- Warns the ground crew that the cover is still on the airspeed probe of a small unmanned aeroplane. It must catch the eye from a few metres and move in the wind.
- It hangs from the probe cover, a sleeve of 17 mm diameter whose axis lies 336 mm above the ground.
- The cover has a slot for it: 11.3 mm wide across the aircraft, 1.3 mm fore and aft, open at the underside and ending 4 mm above the axis.
- It must not drag on the ground. The heights here are with the nose leg at full length; the leg can sink 25 mm, which lowers the streamer by up to 36 mm.
- Sun, rain and wind; the only load is its own flutter.
- 12 a year.

A strip of fabric does this: it flutters, weighs next to nothing and can't mark the paint. The slot settles the section. At 11 mm wide and 1 mm thick the strip leaves 0.15 mm all round for glue, and its upper end is held over the slot's full depth of about 12 mm.

The length comes from the two ends. The top sits 4 mm above the probe's axis, at 340 mm, and the bottom stops 50 mm above the ground, so the strip is 290 mm long. That keeps it 14 mm clear with the nose leg fully down. A strip that reached to 6 mm above the ground would touch once the leg sinks about 4 mm, and at the leg's full travel 30 mm of it would lie on the ground. It is bright yellow.

The outline is a plain rectangle, laser-cut from flat cloth with no tool to pay for at a dozen a year.

The model, in CadQuery:

```python
"""Streamer, laid flat: y is the height above the ground, z runs through the cloth."""

import cadquery as cq

STREAMER_W = 11
STREAMER_T = 1
STREAMER_Z = (50, 340)  # the lower end sinks by up to 36 with the nose leg

result = (
    cq.Workplane("XY", origin=(0, STREAMER_Z[0], 0))
    .box(STREAMER_W, STREAMER_Z[1] - STREAMER_Z[0], STREAMER_T, centered=(True, False, False))
)
```
